A mobile robot charges through two flat contact strips in its front cover. This part holds the strips, keeps them apart and insulated, and backs the cover below them. The datum is the window's centre, 100 mm above the floor.

- Cover: 3 mm plastic with a 184 x 64 mm window. An M3 screw comes through it 39 mm below the datum.
- Behind: a steel tab, 16 mm from the cover's inside, with two M3 screws 152 mm apart, level with the datum. A slot 20 mm wide in its middle, from its foot 30 mm below the datum to 26 mm above it, clears the live terminals.
- Strips: 136 x 22 x 4 mm, 16 mm above and below the datum, faces level with the cover's inside. Each has M4 screws 108 mm apart and an M4 terminal screw in its middle, in a brass sleeve 8 mm across and 13 long. The outer screws are countersunk and 12 mm long, so they end 4 mm short of the steel tab; 16 mm ones would touch it.
- Current: 48 V, 15 A.
- A bumper 50 mm below the datum can push the cover in with 250 N.
- Width free between steel flanges: 208 mm.
- 150 a year.

One block can insulate, locate the strips and back the cover, so I mill it from acetal. It insulates, cuts cleanly and holds threads. No tool is needed for 150 a year.

The block is 196 mm wide and fills the 16 mm between tab and cover. It laps 6 mm behind the window at the sides and top. Below, it runs down to 54 mm under the datum, so the cover has a solid back where the bumper pushes.

A recess 4 mm deep sets the strips flush with the block's face. Its edge has a 3 mm bevel that opens to exactly 184 x 64, in line with the window. The strips lie 10 mm apart.

The floor behind them is 12 mm thick. The terminal holes are 8.5 mm, so the 13 mm sleeves pass through and stand 1 mm proud. The terminals then clamp metal only, and creep of the plastic can't loosen them. The M3 holes are blind, with 8 mm of thread.

CAD program (build123d, mm):

```python
"""Charging carrier. Lies with its back on z = 0. Its lower lap reaches down behind the bumper."""

import math
from build123d import *

SIDES = (1, -1)
PITCH = {3: 0.5, 4: 0.7, 5: 0.8, 6: 1.0}
HEM_SCREW_Z = 61
CHARGE_W, CHARGE_H, CHARGE_Z, CHARGE_R, CHARGE_BEVEL = 184, 64, 100, 3, 3
STRIP_PITCH = 32
STRIP_SCREWS = 108
CARRIER_LAP, CARRIER_RECESS, CARRIER_FLOOR, CARRIER_SCREWS, CARRIER_THREAD = 6, 4, 12, 152, 8  # insulator behind the strips
TERMINAL_SLEEVE = (4.3, 8, 13)  # longer than the insulator is thick, so that each terminal clamps metal only
HEM_Z = 46


def tan(degrees):
    return math.tan(math.radians(degrees))


def turned(*points):
    """A body of revolution about z, from its outline (radius, z)."""
    with BuildPart(mode=Mode.PRIVATE) as body:
        with BuildSketch(Plane.XZ):
            Polygon(*points, align=None)
        revolve(axis=Axis.Z)
    return body.part


def tapped_hole(size, depth):
    """A blind hole that goes down from the origin: the thread, and the tap drill three pitches further."""
    core, end = (size - PITCH[size]) / 2, -depth - 3 * PITCH[size]
    return turned((0, 0), (0, end - core * tan(31)), (core, end), (core, -depth), (size / 2, -depth), (size / 2, 0))


STRIPS = [(0, s * STRIP_PITCH / 2) for s in SIDES]
SLEEVE_HOLE = TERMINAL_SLEEVE[1] + 0.5

top, low = CARRIER_FLOOR + CARRIER_RECESS, HEM_Z - CHARGE_Z
with BuildPart() as carrier:
    with BuildSketch():
        with Locations((0, low)):
            RectangleRounded(CHARGE_W + 2 * CARRIER_LAP, CHARGE_H / 2 + CARRIER_LAP - low, CARRIER_LAP, align=(Align.CENTER, Align.MIN))
    extrude(amount=top)
    with BuildSketch(Plane.XY.offset(CARRIER_FLOOR)):
        RectangleRounded(CHARGE_W - 2 * CHARGE_BEVEL, CHARGE_H - 2 * CHARGE_BEVEL, CHARGE_R + 0.5)
    extrude(amount=CARRIER_RECESS, mode=Mode.SUBTRACT)
    chamfer(carrier.faces().sort_by(Axis.Z)[-1].inner_wires()[0].edges(), CHARGE_BEVEL)
    with Locations((0, HEM_SCREW_Z - CHARGE_Z, top)):
        add(tapped_hole(3, CARRIER_THREAD), mode=Mode.SUBTRACT)
    with Locations(*STRIPS):
        Hole(SLEEVE_HOLE / 2)  # terminal
        with GridLocations(STRIP_SCREWS, 0, 2, 1):
            Hole(4 / 2)  # M4
    with Locations(*[Pos(s * CARRIER_SCREWS / 2, 0) * Rot(180, 0, 0) for s in SIDES]):
        add(tapped_hole(3, CARRIER_THREAD), mode=Mode.SUBTRACT)

result = carrier.part
```
